Three spring contacts, already crimped to their cores, go into a housing whose back this part must close before PVC melt is pressed round it; it also backs each contact against a 50 N push from its pin. Measured from the connector's face, with pin axes at x ±7, z −2 and x 0, z +2 mm, the housing ends at 19.6 mm in mouths 4.4 × 6.8 mm (corner radius 1.5 mm, 0.3 mm chamfer, 0.1 to 0.2 mm roomier in the upper half), the contacts' boxes end at 17.2 mm, and from there U-shaped necks of 0.5 mm strip, 4.4 mm wide and 2.6 mm high, open upward, run back from 3.4 mm below each axis to crimps ending at 25.8 mm. The outer chambers carry lips 3.2 mm wide, 0.7 mm high and 6.5 mm long with tops 5.3 mm above the axis, the mould's 2 × 4 mm blades come through the contacts and need support at their tips, and the yearly need is 500,000.

The contacts are already wired, so the cap cannot be threaded on. It is a comb: a 1.4 mm plate with three 4.4 mm slots open downward, laid on the necks from above while the contacts are still out of the housing, which is then pushed on from the front until the latches catch. Flame-retardant polyamide 6 is tough enough for its latches and is injection moulded.

Three plugs fill the mouths above and inside the necks and reach 2.4 mm in, up to the boxes. A 45° cone on each seats in the mouth's chamfer against the melt. Pockets of 2.1 × 4.1 mm, 2 mm deep, hold the blades' tips.

Two latches, 1 mm thick, hook behind the lips with 0.15 mm of play. Bending 0.7 mm over 6.65 mm strains them 1.5 × 1 × 0.7 / 6.65² = 2.4 %, once. A window under each hook lets the tool form it without a slide. Two fences, 1.8 mm thick and 9 mm long, stand between the crimps against stray strands.

CAD program (FreeCAD, mm):

```python
"""Housing cap. Comb that is laid on the necks of the crimped contacts; each plug's cone and its neck shut a chamber's mouth"""

from math import radians, sin, tan
import FreeCAD as App
import Part
from FreeCAD import Vector

POLE_PITCH, EARTH_OFFSET = 14, 4
PIN_T = 2
PIN_W = 4
KEY_R = 1.2
POLES = [(-POLE_PITCH / 2, -EARTH_OFFSET / 2), (POLE_PITCH / 2, -EARTH_OFFSET / 2), (0, EARTH_OFFSET / 2)]
DRAFT = 1
CORE_DRAFT = 0.55
PARTING_R = 15
STRIP_T, BEND_R, BOX_W, BOX_H, BOX_Y, BOX_L = 0.5, 1, 4.4, 6.8, 13.8, 3.4
NECK_H = 2.6
OUTER_R, WEB_Z = BEND_R + STRIP_T, -BOX_H / 2
NECK_Y = BOX_Y + BOX_L
HOUSING_END = 19.6
WALL = 1.2
LEAD_IN = 0.3
CAP_W, CAP_H, CAP_BEVEL, CAP_T, POCKET_L, POCKET_PLAY = 21, 12, 3.7, 1.4, 2, 0.1
LIP_W, LIP_H, LIP_L, LATCH_W, LATCH_T, LATCH_L, LATCH_PLAY, HOOK_RAMP = 3.2, 0.7, 6.5, 2.4, 1, 8.3, 0.15, 1.2
LIP_Z = BOX_H / 2 + WALL + LIP_H
FENCE_T, FENCE_W, FENCE_L = 1.8, 9, 9


def section(corners):
    """Face across y = 0 from corners (x, z, radius)."""
    points = [Vector(x, 0, z) for x, z, r in corners]
    arcs = []
    for i, (x, z, r) in enumerate(corners):
        p = points[i]
        a = (points[i - 1] - p).normalize()
        b = (points[(i + 1) % len(points)] - p).normalize()
        half_angle = a.getAngle(b) / 2
        reach = r / tan(half_angle)
        middle = p + (a + b).normalize() * (r / sin(half_angle) - r)
        arcs.append((p + a * reach, middle, p + b * reach))
    edges = []
    for i, arc in enumerate(arcs):
        edges.append(Part.LineSegment(arcs[i - 1][2], arc[0]).toShape())
        edges.append(Part.Arc(*arc).toShape())
    return Part.Face(Part.Wire(edges))


def bar(face, y, end):
    """The section, extruded from y to end."""
    return face.translated(Vector(0, y, 0)).extrude(Vector(0, end - y, 0))


def tapered(w, h, y, length, angle, r=0):
    """Rectangular bar that starts at y and narrows along its length; r rounds its corners."""
    shrink = abs(length) * tan(radians(angle))
    (y0, s0), (y1, s1) = sorted([(y, 0), (y + length, shrink)])
    x, z = w / 2 - r, h / 2 - r
    r0, r1 = r - s0, r - s1

    def wedge(u0, v0, u1, v1):
        return Part.makeWedge(-u0, y0, -v0, -v1, -u1, u0, y1, v0, v1, u1)

    if r == 0:
        return wedge(x + r0, z + r0, x + r1, z + r1)
    parts = [wedge(x, z + r0, x, z + r1)]
    # quarter cones at the corners
    for i in (-1, 1):
        for k in (-1, 1):
            profile = Part.Face(Part.makePolygon([
                Vector(i * x, y0, k * z),
                Vector(i * (x + r0), y0, k * z),
                Vector(i * (x + r1), y1, k * z),
                Vector(i * x, y1, k * z),
                Vector(i * x, y0, k * z),
            ]))
            parts.append(profile.revolve(Vector(i * x, 0, k * z), Vector(0, -i * k, 0), 90))
    return wedge(x + r0, z, x + r1, z).multiFuse(parts).removeSplitter()


def outline(w, h, r, bevel):
    """Section with flanks that lean in by 1° above and below mid height, and two bevels at the top."""
    x, lean = w / 2, tan(radians(DRAFT))
    half = [
        (x - h / 2 * lean, -h / 2, r),
        (x, 0, PARTING_R),
        (x - (h / 2 - bevel) * lean, h / 2 - bevel, r),
        (x - bevel, h / 2, r),
    ]
    return section(half + [(-u, v, q) for u, v, q in reversed(half)])


def rounded(w, h, r):
    """Rectangle with rounded corners."""
    x, z = w / 2, h / 2
    return section([(-x, -z, r), (x, -z, r), (x, z, r), (-x, z, r)])


def box_section(grow=0):
    """The outside of a contact's box, larger by grow all round."""
    return rounded(BOX_W + 2 * grow, BOX_H + 2 * grow, OUTER_R + grow)


def lip(play=0):
    """The lip on an outer chamber; run on through the cap, it is the window that frees its hook."""
    return tapered(
        LIP_W, 2 * LIP_H, HOUSING_END + CAP_T, -(CAP_T + LIP_L + play), CORE_DRAFT
    ).translated(Vector(0, 0, LIP_Z - LIP_H))


def lead_in():
    """The chamfer at a chamber's mouth."""
    return tapered(
        BOX_W + 2 * LEAD_IN, BOX_H + 2 * LEAD_IN, HOUSING_END, -LEAD_IN, 45, OUTER_R + LEAD_IN
    )


def fences(y):
    """A wall between each two crimps, against stray strands; the two also divide the thick PVC of the grip."""
    fence = tapered(FENCE_T, FENCE_W, y, FENCE_L, DRAFT, 0.5)
    return [fence.translated(Vector(x, 0, 0)) for x in (-POLE_PITCH / 4, POLE_PITCH / 4)]


# latch, with a ramp under the tip of its hook
lean = tan(radians(CORE_DRAFT))
tip_y = HOUSING_END - LATCH_L
tip_z = LIP_Z - LIP_H + LATCH_L * lean
ramp = Part.Face(Part.makePolygon([
    Vector(-LATCH_W, tip_y, tip_z + LIP_H),
    Vector(-LATCH_W, tip_y + HOOK_RAMP, tip_z - HOOK_RAMP * lean),
    Vector(-LATCH_W, tip_y, tip_z - LIP_H),
    Vector(-LATCH_W, tip_y, tip_z + LIP_H),
])).extrude(Vector(2 * LATCH_W, 0, 0))
latch = (
    tapered(LATCH_W, LATCH_T + LIP_H, HOUSING_END, -LATCH_L, CORE_DRAFT)
    .translated(Vector(0, 0, LIP_Z + (LATCH_T - LIP_H) / 2))
    .cut(ramp)
)

back, rim = HOUSING_END + CAP_T, WEB_Z + NECK_H
above_rim = Part.makeBox(2 * BOX_W, 2 * BOX_L, BOX_H, Vector(-BOX_W, NECK_Y - BOX_L, rim))
# pocket for the tip of the overmould's blade
pocket_w, pocket_h = PIN_T + POCKET_PLAY, PIN_W + POCKET_PLAY
pocket = Part.makeBox(pocket_w, POCKET_L, pocket_h, Vector(-pocket_w / 2, NECK_Y, -pocket_h / 2))
plug = (
    bar(box_section(), NECK_Y, HOUSING_END - LEAD_IN)
    .fuse(lead_in())
    .common(above_rim)
    .fuse(bar(box_section(-STRIP_T), NECK_Y, back))
    .cut(pocket)
    .removeSplitter()
)

necks = [
    Part.makeBox(BOX_W, CAP_T, CAP_H, Vector(x - BOX_W / 2, HOUSING_END, z + rim - CAP_H))
    for x, z in POLES
]
cap = bar(outline(CAP_W, CAP_H, KEY_R, CAP_BEVEL), HOUSING_END, back)
for neck in necks:
    cap = cap.cut(neck)
cap = cap.multiFuse(fences(back))
for x, z in POLES:
    cap = cap.fuse(plug.translated(Vector(x, 0, z)))
for x, z in POLES[:2]:
    cap = cap.fuse(latch.translated(Vector(x, 0, z)))
for x, z in POLES[:2]:
    cap = cap.cut(lip(LATCH_PLAY).translated(Vector(x, 0, z)))

result = cap.removeSplitter()
Part.show(result)
```
